Background: a gripper draws battery packs out of drones. One servo has to close both of its jaws by the same amount.

Requirements:
- Each jaw carries a brass rack of module 1, 20° pressure angle, 6 mm wide. The two pitch lines are parallel, 9 mm either side of the servo's axis.
- Each jaw moves 12.3 mm, with a working force of 40 N and a peak of 180 N.
- The servo's output is a steel 25-tooth spline, 5.9 mm in diameter. It reaches 4 mm into this part's width and has an M3 thread in its end.
- The gear must not slip on the spline, and must come off if the servo is changed.
- It works in a dry, closed body, without regular greasing.
- 20 are needed a year.

Pitch lines 18 mm apart at module 1 give 18 teeth, just above the 17 at which a 20° gear begins to be undercut. The jaws' 12.3 mm turn it by only 78°.

At the 180 N peak a tooth sees about 180 / (6 × 1 × 0.31) = 97 MPa, and 22 MPa in normal work. Free-cutting brass stands that and hobs cleanly from a turned blank. Dry brass on a brass rack wears faster than on a steel one, but it will do here: the teeth are loaded only once the jaws meet the pack and all but stand still. The teeth are thinned by 0.1 mm for backlash, so that small errors in the racks' spacing don't bind it.

The seat for the spline is 4 mm deep and has 25 broached teeth. A plain bore of 5.82 mm would save the broaching, as the harder steel spline cuts its own grooves when it is pressed in. But these would be only 0.04 mm deep. At the peak both jaws put 2 × 180 × 9 = 3240 N mm on them, or 3240 / (2.93 × 25 × 4 × 0.04) = 276 MPa on their sides. Even half-hard brass yields at about 310 MPa, and a bore 0.04 mm too wide halves the bite, so such a gear could slip. I therefore bore the seat to 5.6 mm, and the spline bears on the broached teeth 0.15 mm deep. The seat is blind, so they are rotary-broached, into a groove 0.5 mm wide and 6.2 mm in diameter turned at its foot. On the 3.5 mm of teeth that are left, the pressure comes down to 3240 / (2.88 × 25 × 3.5 × 0.15) = 86 MPa, less than a third of the brass's yield. The model draws the teeth with plain 45° flanks; the broach is ground to the profile of the servo's own spline. The remaining 2 mm has a 3.4 mm hole for an M3 screw, which holds the gear on and lets it be taken off again.

The part in build123d (millimetres):

```python
"""Pinion."""

import math
from build123d import *

SIDES = (-1, 1)
MODULE = 1
PINION_TEETH = 18
GEAR_FACE = 6
BACKLASH = 0.1
UP = (Align.CENTER, Align.CENTER, Align.MIN)
CLEARANCE = {2.9: 3.2, 3: 3.4, 4: 4.5, 4.2: 4.5, 5: 5.5, 6: 6.6, 8: 9, 10: 11, 12: 13.5}


def polar(r, degrees, z=0):
    return Vector(r * math.cos(math.radians(degrees)), r * math.sin(math.radians(degrees)), z)


PRESSURE = math.radians(20)
PINION_R = MODULE * PINION_TEETH / 2
RACK_PITCH = math.pi * MODULE
SPLINE_D = 5.9
SPLINE_TEETH = 25
SPLINE_ROOM = SPLINE_D / 2 + 0.05  # the broached teeth's roots clear the spline's tips
PINION_BORE = (SPLINE_D - 0.3, 4)  # the spline bears on the broached teeth 0.15 deep
RUN_OUT = (SPLINE_D + 0.3, 0.5)  # the groove at the seat's foot, where the broach ends

base, root, tip = PINION_R * math.cos(PRESSURE), PINION_R - 1.25 * MODULE, PINION_R + MODULE

def flank(r, side):
    roll = math.acos(base / max(r, base))
    half = (RACK_PITCH / 2 - BACKLASH) / (2 * PINION_R) + math.tan(PRESSURE) - PRESSURE - math.tan(roll) + roll
    return polar(r, side * math.degrees(half))

with BuildSketch() as tooth:
    with BuildLine():
        for side in SIDES:
            Line(flank(root - 0.3, side), flank(base, side))
            ThreePointArc(flank(base, side), flank(PINION_R, side), flank(tip, side))
        ThreePointArc(flank(tip, -1), (tip, 0), flank(tip, 1))
        Line(flank(root - 0.3, -1), flank(root - 0.3, 1))
    make_face()
with BuildPart() as pinion:
    with BuildSketch():
        Circle(root)
        with PolarLocations(0, PINION_TEETH):
            add(tooth.sketch)
        Circle(CLEARANCE[3] / 2, mode=Mode.SUBTRACT)
    extrude(amount=GEAR_FACE)
    with BuildSketch():  # the seat; its broach is ground to the servo's own spline
        Circle(PINION_BORE[0] / 2)
        with PolarLocations(0, SPLINE_TEETH):
            Polygon((SPLINE_ROOM - 0.25, -0.3), (SPLINE_ROOM, -0.05), (SPLINE_ROOM, 0.05), (SPLINE_ROOM - 0.25, 0.3), align=None)
    extrude(amount=PINION_BORE[1], mode=Mode.SUBTRACT)
    with Locations((0, 0, PINION_BORE[1] - RUN_OUT[1])):
        Cylinder(RUN_OUT[0] / 2, RUN_OUT[1], align=UP, mode=Mode.SUBTRACT)

result = pinion.part
```
